A robot's forearm turns on this hollow spindle, which passes 200 Nm of torque and about 700 Nm of bending at peak; 1,200 are needed a year. Measured back from its front face, it sits 16 mm deep in a 120 mm recess of the forearm, on eight M8 threads on a 100 mm circle, then runs in a 70 × 100 × 10 seal from 18 to 28 mm and in two 60 mm bore taper roller bearings, whose inner rings have their outer ends at 30 and 138 mm. Behind them sits a keyed gear, whose 60 mm bore ends at 155 mm and whose rim reaches on to 163 mm round an M55×2 locknut, which sets the preload through it; a 28 mm drive tube turns inside the spindle, with a 37 × 7 bearing flush with the rear end at 166 mm and a 35 × 7 seal ahead of it.

Preload has to travel from the nut through gear and rear ring to the front ring. The 60 mm journal therefore stops 1 mm short of the end of the gear's bore: the nut always bears on the gear, never on the spindle.

The part is turned from quenched and tempered 42CrMo4 and ground on its journals, with no hardening afterwards to distort it. At the front bearing it is 60 mm outside and 31 mm inside, a section modulus of 19,700 mm³. So 700 Nm makes only 36 MPa.

The 31 mm bore clears the drive tube by 1.5 mm all round. A 70 mm step is both the front ring's shoulder and the seal's running face. The flange fills the forearm's recess with 0.12 mm of play. Its screw heads are sunk 8 mm, flush with its rear face, so they pass the housing; 8 mm of steel remains under them.

CAD program (build123d, mm):

```python
"""Spindle, along z from its rear end at 0 to its front face at 166."""

import math
from dataclasses import dataclass
from build123d import *

LEAD_IN = 0.6
JOURNAL = 0.007  # oversize of a k5 bearing journal
TAKE_UP = 1  # a hub stands this far beyond its seat, so that the nut bears on it and never on the shaft
CENTRE = ((0, 0),)
PITCH = {3: 0.5, 4: 0.7, 5: 0.8, 6: 1, 8: 1.25, 10: 1.5, 12: 1.75, 16: 2, 20: 2.5}
CLEARANCE = {3: 3.4, 4: 4.5, 5: 5.5, 6: 6.6, 8: 9, 10: 11, 12: 13.5, 16: 18}
DRILL_POINT, TWIST_POINT = 140, 118


def sin(degrees):
    return math.sin(math.radians(degrees))


def cos(degrees):
    return math.cos(math.radians(degrees))


def tan(degrees):
    return math.tan(math.radians(degrees))


def polar(radius, angle, about=(0, 0)):
    return about[0] + radius * cos(angle), about[1] + radius * sin(angle)


def turned(spot, angle):
    return spot[0] * cos(angle) - spot[1] * sin(angle), spot[0] * sin(angle) + spot[1] * cos(angle)


def bolt_circle(diameter, count, start=0, about=(0, 0)):
    return [polar(diameter / 2, start + 360 * k / count, about) for k in range(count)]


def point(axis, spot, level):
    """The point at that level of an axis; spot holds the two other coordinates in the order x, y, z."""
    place = list(spot[:2])
    place.insert("xyz".index(axis), level)
    return Vector(*place)


def along(axis, level, way=1, spot=(0, 0), turn=0):
    """A place whose z points along the axis (way 1) or against it (way -1)."""
    plane = Plane(point(axis, spot, level), point(axis, (1, 0), 0), point(axis, (0, 0), way))
    return plane.location * Rot(0, 0, turn)


def outline(axis, level, corners):
    """A polygon square to the axis; a third number at a corner rounds it."""
    places = [point(axis, c, level) for c in corners]
    spans = []
    for k, (corner, here) in enumerate(zip(corners, places)):
        if len(corner) < 3:
            spans.append((here, None, here))
            continue
        back, on = (places[k - 1] - here).normalized(), (places[(k + 1) % len(places)] - here).normalized()
        half, radius = back.get_angle(on) / 2, corner[2]
        middle = here + (back + on).normalized() * (radius / sin(half) - radius)
        spans.append((here + back * (radius / tan(half)), middle, here + on * (radius / tan(half))))
    edges = []
    for (start, middle, end), following in zip(spans, spans[1:] + spans[:1]):
        if middle is not None:
            edges.append(Edge.make_three_point_arc(start, middle, end))
        if (following[0] - end).length > 1e-6:
            edges.append(Edge.make_line(end, following[0]))
    return Face(Wire(edges))


def oblong(u0, u1, v0, v1, radius=0):
    return [(u, v, radius) if radius else (u, v) for u, v in ((u0, v0), (u1, v0), (u1, v1), (u0, v1))]


def spun(profile, axis="z", spot=(0, 0)):
    """A body of revolution from (radius, level) corners."""
    return along(axis, 0, 1, spot, 7) * Solid.revolve(outline("y", 0, profile), 360, Axis.Z)


def prism(axis, corners, start, end, taper=0):
    face, run = outline(axis, start, corners), point(axis, (0, 0), end - start)
    if not taper:
        return Solid.extrude(face, run)
    if face.normal_at().dot(run) < 0:
        face = outline(axis, start, corners[::-1])
    return Solid.extrude_taper(face, run, taper)


@dataclass
class Cut:
    """One machined feature, from its mouth (top) to its floor along an axis, at each spot.

    kind: face (a flat), back (a flat under a lug), pocket, bore (a fit), mouth (a lead-in), seat (both), flare (a lead-in at the far end), sink (a counterbore), drill, ream or tap.
    size: a diameter, or (length, width, corner radius), lying at the angle.
    cored: the opening that is there already; island: what is left standing in the middle; jigged: reamed to the bottom, behind a twist drill."""

    kind: str
    axis: str
    size: object
    top: float
    floor: float
    spots: object = CENTRE
    cored: float = 0
    island: float = 0
    through: bool = False
    fine: float = 0
    angle: float = 0
    jigged: bool = False

    @property
    def way(self):
        return 1 if self.top > self.floor else -1

    @property
    def depth(self):
        return abs(self.top - self.floor)

    @property
    def pitch(self):
        return self.fine or PITCH[self.size]

    def solids(self):
        if isinstance(self.size, tuple):
            length, width, radius = self.size
            corners = [turned(c, self.angle) for c in oblong(-length / 2, length / 2, -width / 2, width / 2)]
            return [prism(self.axis, [(u + a, v + b, radius) for a, b in corners], self.top, self.floor) for u, v in self.spots]
        r, deep, cone = self.size / 2, self.depth, 0 if self.through else 1 / tan(DRILL_POINT / 2)
        if self.kind == "seat":
            steps = [(0, 0), (r + LEAD_IN, 0), (r, LEAD_IN), (r, deep), (0, deep)]
        elif self.kind == "mouth":
            steps = [(0, 0), (r + LEAD_IN, 0), (r + LEAD_IN - deep, deep), (0, deep)]
        elif self.kind == "flare":
            steps = [(0, 0), (r, 0), (r + deep, deep), (0, deep)]
        elif self.jigged:
            steps = [(0, 0), (r, 0), (r, deep), (r - 0.1, deep), (0, deep + (r - 0.1) / tan(TWIST_POINT / 2))]
        elif self.kind in ("tap", "ream") and not self.through:
            core, more = (r - self.pitch / 2, 3 * self.pitch) if self.kind == "tap" else (r - 0.1, 1)
            core = round(2 * core + 0.001, 1) / 2
            steps = [(0, 0), (r, 0), (r, deep), (core, deep), (core, deep + more), (0, deep + more + core * cone)]
        elif self.kind == "drill":
            steps = [(0, 0), (r, 0), (r, deep), (0, deep + r * cone)]
        else:
            steps = oblong(self.island / 2, r, 0, deep)
        return [spun([(radius, self.top - self.way * down) for radius, down in steps], self.axis, spot) for spot in self.spots]


def machine(cuts):
    """Takes the features out of the part that is being built."""
    for holes_now in (False, True):
        tools = [tool for cut in cuts.values() if (cut.kind in ("drill", "ream", "tap")) == holes_now for tool in cut.solids()]
        if tools:
            add(tools, mode=Mode.SUBTRACT)


def holes(axis, screw, top, floor, spots):
    return Cut("drill", axis, CLEARANCE[screw], top, floor, spots, through=True)


def tight(diameter):
    """An N7 seat for a bearing's outer ring."""
    return round(diameter - 0.003 * math.sqrt(diameter), 3)


def tapped_threads(cuts):
    return [{"male": False, "d": c.size, "pitch": c.pitch, "from": point(c.axis, s, c.top), "to": point(c.axis, s, c.floor)}
            for c in cuts.values() if c.kind == "tap" for s in c.spots]


SPINDLE_FACE = 290
SPINDLE_FLANGE, SPINDLE_SCREWS = 120, bolt_circle(100, 8, 22.5)
TUBE_BEARING = (25, 37, 7)
TUBE_SEAL = (27, 35, 7)
SEAL_DEPTH = 15


@dataclass
class Teeth:
    module: float
    count: int
    start: float
    end: float
    shift: float = 0
    backlash: float = 0.05

    @property
    def tip(self):
        return self.module * (self.count + 2 + 2 * self.shift)

    def half_angle(self, radius):
        """Half a tooth's thickness at a radius, in degrees."""
        base = self.module * self.count / 2 * cos(20)
        involute = lambda a: math.tan(a) - a
        pitch = (math.pi / 2 + 2 * self.shift * tan(20) - self.backlash / self.module) / self.count
        return math.degrees(pitch + involute(math.radians(20)) - involute(math.acos(min(base / radius, 1))))

    def gaps(self):
        """All that the hob takes from the blank."""
        tip, base = self.tip / 2 + 0.05, self.module * self.count / 2 * cos(20)
        root = self.tip / 2 - 2.25 * self.module
        foot = max(root, base)
        spot = lambda k, side, r: Vector(*polar(r, 360 * k / self.count + side * self.half_angle(r)), self.start)
        edges = []
        for k in range(self.count):
            for side in (-1, 1):
                edges.append(Edge.make_three_point_arc(*(spot(k, side, r) for r in (foot, 0.6 * foot + 0.4 * tip, tip))))
                if foot > root:
                    edges.append(Edge.make_line(spot(k, side, root), spot(k, side, foot)))
            edges += [Edge.make_line(spot(k, -1, tip), spot(k, 1, tip)), Edge.make_line(spot(k, 1, root), spot(k + 1, -1, root))]
        rim = Wire.make_circle(tip + 1, Plane.XY.offset(self.start))
        return Solid.extrude(Face(rim, Wire.combine(edges)), (0, 0, self.end - self.start))


@dataclass
class Key:
    """A parallel key at a level of a shaft, on its +x side."""

    width: float
    length: float
    shaft: float
    level: float = 0

    @property
    def floor(self):
        return self.shaft / 2 - 0.6 * self.width

    @property
    def roof(self):
        return self.floor + self.width + 0.2

    def seat(self):
        return Cut("pocket", "x", (self.width, self.length, self.width / 2), self.shaft / 2 + 0.1, self.floor, [(0, self.level)])

    def way(self, start, end):
        return prism("z", oblong(0, self.roof, -self.width / 2, self.width / 2), start, end)


@dataclass
class Round:
    """A turned piece along z from 0: (diameter, length) steps outside and inside; a third number is a thread's pitch."""

    outside: list
    bore: list = ()
    teeth: Teeth = None
    keyway: Key = None
    cuts: dict = None
    chamfer: float = 0.4

    @property
    def length(self):
        return sum(step[1] for step in self.outside)

    @property
    def keyway_end(self):
        """A blind keyway stops short of the bore's floor, which leaves room for the chips."""
        return sum(length if d else -4 for d, length in self.bore)

    def spans(self, steps):
        starts = [sum(step[1] for step in steps[:k]) for k in range(len(steps))]
        return [(step[0], start, start + step[1], *step[2:]) for step, start in zip(steps, starts)]

    def necks(self):
        spans = self.spans(self.outside)
        return [b for a, b, c in zip(spans, spans[1:], spans[2:]) if a[0] > b[0] < c[0]]

    def contour(self, inside=False):
        """(radius, level) corners; a free edge has a lead-in, but not where it bounds a neck."""
        spans, out, corners = self.spans(self.bore if inside else self.outside), -1 if inside else 1, []
        for k, (d, start, end, *pitch) in enumerate(spans):
            for level, way, near in ((start, 1, k - 1), (end, -1, k + 1)):
                beside = spans[near] if 0 <= near < len(spans) else None
                rise = out * (d - beside[0]) / 2 if beside else math.inf
                edge = 0 if rise <= 0 or not d or beside in self.necks() or (beside and not beside[0]) else min(rise, 0.6 * pitch[0] if pitch else self.chamfer)
                edge = rise if edge and rise < 0.6 else edge  # a step too low for a face is all lead-in
                corners += [(d / 2 - out * edge, level), (d / 2, level + way * max(edge, 0.3))][::way] if edge else [(d / 2, level)]
        return [c for c, before in zip(corners, [(-1, -1)] + corners) if math.dist(c, before) > 1e-6]

    def threads(self):
        male = [{"male": True, "d": s[0], "pitch": s[3], "from": [0, 0, s[1]], "to": [0, 0, s[2]]} for s in self.spans(self.outside) if len(s) > 3]
        return male + tapped_threads(self.cuts or {})


SPINDLE_X = 124
TUBE_D = 28
SPINDLE_KEY = Key(6, 14, 60, 20.5)
SPINDLE = Round([(55, 8 + TAKE_UP, 2), (52, 3), (60 + JOURNAL, 125 - TAKE_UP), (70, 14), (SPINDLE_FLANGE - 0.12, 16)],
                [(tight(TUBE_BEARING[1]), TUBE_BEARING[2]), (TUBE_SEAL[1], SEAL_DEPTH - TUBE_BEARING[2]), (TUBE_D + 3, SPINDLE_FACE - SPINDLE_X - SEAL_DEPTH)], chamfer=0.5, cuts={
    "screw seats": Cut("sink", "z", 14, 150, 158, SPINDLE_SCREWS), "screw holes": holes("z", 8, 166, 158, SPINDLE_SCREWS), "keyseat": SPINDLE_KEY.seat()})


def spot_of(place, x=0, y=0, z=0):
    return [round(v, 4) for v in (place * Pos(x, y, z)).position]


def way_of(place, x=0, y=0, z=1):
    return [round(v, 7) for v in ((place * Pos(x, y, z)).position - place.position).normalized()]


def way(link, *spots):
    return [spot_of(link, *spot) for spot in spots]


def end(on, by, place, spot, out, **more):
    return {"on": on, "by": by, "at": spot_of(place, *spot), "out": way_of(place, *out), **more}


piece = SPINDLE

inside = piece.contour(True) or [(0, 0), (0, piece.length)]
with BuildPart() as part:
    with BuildSketch(Plane.XZ):
        Polygon(*piece.contour(), *inside[::-1], align=None)
    revolve(axis=Axis.Z)
    if piece.teeth:
        add(piece.teeth.gaps(), mode=Mode.SUBTRACT)
    if piece.keyway:
        add(piece.keyway.way(0, piece.keyway_end), mode=Mode.SUBTRACT)
    machine(piece.cuts or {})

result = part.part
```
